Rain at 90 km/h must not get through the front seam of a UAV's upper cover, where the cover meets the fixed nose. This part backs that seam. Datum: y aft from the nose tip, z up from the ground.
- Cover and nose are 1.6 mm ASA and share one outer surface: half width 94 and crown z 678 at y 55; half width 160 and crown z 771 at y 200.
- The seam starts at y 108, z 613 on each side, and climbs forward at about 45° to cross the crown near y 50.
- The nose is made in two halves, glued on the centreline.
- Side doublers start at y 128 on both sides, between z 486 and 672, just inside the skin.
- The cover lifts off upward and has no screw here.

A butt seam facing the airflow needs a ledge behind it, without a break at the crown. I make the sill as one arch, glued to both nose halves, so it also bridges their centre joint. It is vacuum-formed ASA, 1.5 mm thick, and sits 0.1 mm inside the skin, so the cover rests on it flush with the nose.

It starts at y 42, about 8 mm ahead of the seam at the crown. The skin rises at nearly 50° there, so the glued lap is about 12 mm along it. It ends at y 127.8, just short of the side doublers, which leaves a 0.2 mm gap on each side. That gap lies across the side seam at about z 614 and, left open, would let rain in. So once both nose halves are on, I have it filled with glue from the seam up to the doublers' top at z 672, and wiped flush with the ledge, before the cover goes on. The ledge then carries on from the sill into the doublers without a break. The lower edges are at z 595, 18 mm below the seam's corners, where water would otherwise run in. Every edge is a flat cut, and no holes are needed because the cover only rests here.

The model, in build123d:

```python
"""Front sill. Carries the ledge under the upper cover's edge over the crown, so that rain finds no open seam."""

import math
from bisect import bisect
from functools import cache
from build123d import *

HULL = ((0, 0, 562, 562, 562, 2, 2), (55, 94, 491, 678, 563, 2.1, 2.1), (200, 160, 452, 771, 565, 2.2, 2.3), (400, 186, 441, 821, 567, 2.2, 2.7),
        (650, 183, 440, 820, 570, 2.3, 3.1), (950, 165, 444, 791, 574, 2.8, 3.3), (1200, 149, 452, 768, 579, 3.6, 4.3), (1385, 139, 461, 740, 583, 4.2, 4.5))
HULL_WALL = 1.6
MOULD_DRAFT = 2
LINER_Y = (128, 980)
LINER_Z = (486, 672)
LINER_IN = HULL_WALL + 0.1
SILLS, SILL_WALL = (((42, LINER_Y[0] - 0.2), 595), ((872, 915), LINER_Z[1] + 0.6)), 1.5  # under the upper cover's front and rear seams: ends, lower edge; glue fills the front one's 0.2 to the liners
BASE = (Align.CENTER, Align.CENTER, Align.MIN)


def sin(a): return math.sin(math.radians(a))


def cos(a): return math.cos(math.radians(a))


def tan(a): return math.tan(math.radians(a))


def spread(rows, y):
    """A measure along the body that stays smooth round its closed ends."""
    t = min(max((y - rows[0][0]) / (rows[-1][0] - rows[0][0]), 0), 1)
    return math.sqrt(t) if rows[-1][1] else math.acos(1 - 2 * t) / math.pi


@cache
def battens(rows):
    """The natural splines through the rows: their knots, and their curvature there."""
    us, bends = [spread(rows, r[0]) for r in rows], []
    for column in list(zip(*rows))[1:]:
        sweep = [(0, 0)]
        for k in range(1, len(us) - 1):
            a, b = us[k] - us[k - 1], us[k + 1] - us[k]
            pivot = 2 * (a + b) - a * sweep[-1][0]
            sweep.append((b / pivot, (6 * ((column[k + 1] - column[k]) / b - (column[k] - column[k - 1]) / a) - a * sweep[-1][1]) / pivot))
        bend = [0]
        for c, d in reversed(sweep):
            bend.insert(0, d - c * bend[0])
        bends.append(bend)
    return us, bends


def station(rows, u):
    us, bends = battens(rows)
    k = min(max(bisect(us, u) - 1, 0), len(us) - 2)
    h = us[k + 1] - us[k]
    t = (u - us[k]) / h
    y = rows[0][0] + (rows[-1][0] - rows[0][0]) * (u * u if rows[-1][1] else (1 - math.cos(math.pi * u)) / 2)
    return y, *((1 - t) * a + t * b - h * h / 6 * t * (1 - t) * ((2 - t) * m[k] + (1 + t) * m[k + 1]) for a, b, m in zip(rows[k][1:], rows[k + 1][1:], bends))


def outer_point(rows, u, angle):
    y, half, keel, crown, mid, above, below = station(rows, u)
    n, high = (above, crown - mid) if angle >= 0 else (below, mid - keel)
    r = (abs(cos(angle)) ** n + abs(sin(angle)) ** n) ** (-1 / n)
    x = half * r * cos(angle)
    return Vector(x, y, mid + (high - tan(MOULD_DRAFT) * x) * r * sin(angle))


def normal_at(rows, u, angle):
    along = outer_point(rows, u + 1e-4, angle) - outer_point(rows, u - 1e-4, angle)
    return along.cross(outer_point(rows, u, angle + 0.02) - outer_point(rows, u, angle - 0.02)).normalized()


def skin_point(rows, u, angle, wall=0):
    """On the left half, from -90 at the keel to 90 at the crown, and so far under the outside."""
    return outer_point(rows, u, angle) - normal_at(rows, u, angle) * wall if wall else outer_point(rows, u, angle)


def half_section(rows, y, wall, count=20):
    points, inside = [], lambda u: min(max(u, 0.002), 1.01 if rows[-1][1] else 0.998)
    for k in range(count + 1):
        angle, u = 180 * k / count - 90, inside(spread(rows, y))
        for _ in range(5 if wall else 0):
            here = skin_point(rows, u, angle, wall).Y
            u = inside(u + (y - here) * 1e-4 / (skin_point(rows, u + 1e-4, angle, wall).Y - here))
        p = skin_point(rows, u, angle, wall)
        points.append(Vector(p.X if 0 < k < count else 0, y, p.Z))
    return points


def flank_through(points, side=1):
    points = [Vector(side * p.X, p.Y, p.Z) for p in points]
    ends = [Vector(side * s * abs(b.X - a.X), 0, abs(b.X - a.X) * tan(MOULD_DRAFT)) for s, a, b in ((1, *points[:2]), (-1, *points[-2:]))]
    return Edge.make_spline(points, ends, parameters=list(range(len(points))), scale=False)


def section(rows, y, wall, half=False):
    points = half_section(rows, y, wall)
    return Wire([flank_through(points), Edge.make_line(points[-1], points[0]) if half else flank_through(points, -1)])


@cache
def body(rows, wall=0, half=True, count=40):
    """The smooth solid through the rows, or the room inside a wall; half: only its left half."""
    blunt = 3 + max(wall, 0)  # the half width at which a closed end is cut off
    tip = blunt / (station(rows, 0.01)[1] * 100), rows[-1][1] or blunt / (station(rows, 0.99)[1] * 100)
    last = 1 if rows[-1][1] else 1 - tip[1]
    ys = [skin_point(rows, tip[0] + (last - tip[0]) * k / count, 0, wall).Y for k in range(count + 1)]
    return Solid.make_loft([section(rows, y, wall, half) for y in (ys[:-1] + [rows[-1][0]] if rows[-1][1] else ys)])


k = 0

(front, rear), foot = SILLS[k]
with BuildPart() as sill:
    add(body(HULL, LINER_IN, False))
    with Locations((0, (front + rear) / 2, foot)):
        Box(400, rear - front, 300, align=BASE, mode=Mode.INTERSECT)
    add(body(HULL, LINER_IN + SILL_WALL, False), mode=Mode.SUBTRACT)

result = sill.part
```
